The hollow iron base of a floor-mounted robot arm is open underneath. Its motor leads lie in a loop just above that opening and must not touch the workshop floor. Design the piece that closes it.

- The base has a round recess in its underside, 404 mm in diameter and 10 mm deep from the floor. The opening inside it is about 380 mm wide.
- Four M4 threads, 7.5 mm deep, lie in the recess's floor on a 393 mm circle, at 45° to the base's sides.
- Nothing may stand below the floor face, screw heads included.
- It carries the weight of the leads, a few kilograms, and never the robot.
- It comes off from below, with the arm lifted.
- Coolant may wet the floor.
- 800 a year.

The load is only a few kilograms of cable, so a flat disc will do. I cut it by laser from 2 mm S235 sheet, with its holes, in one operation. A pressed rim would add stiffness that nothing here needs, and a tool to pay for.

The disc is 403 mm across, which leaves 0.5 mm all round in the recess. Four 4.5 mm holes on the 393 mm circle match the threads and leave 2.75 mm of metal to the edge.

Height is the one thing to watch. The sheet takes 2 mm of the 10 mm recess and an M4 cap head takes 4, so the heads stay 4 mm clear of the floor. That means the holes need no countersinks. Zinc plating protects the steel from the wet floor.

The part in CadQuery (millimetres):

```python
"""Floor cover."""

import cadquery as cq

CLEAR = {3: 3.4, 4: 4.5, 5: 5.5, 6: 6.6, 8: 9, 10: 11, 12: 13.5}
FLOOR_COVER_D = 403
FLOOR_COVER_T = 2
FLOOR_COVER_BOLTS = (393, 4, 45)

bolt_circle_d, bolt_count, bolt_start = FLOOR_COVER_BOLTS

result = (
    cq.Workplane("XY")
    .circle(FLOOR_COVER_D / 2)
    .polarArray(bolt_circle_d / 2, bolt_start, 360, bolt_count)
    .circle(CLEAR[4] / 2)
    .extrude(FLOOR_COVER_T)
)
```
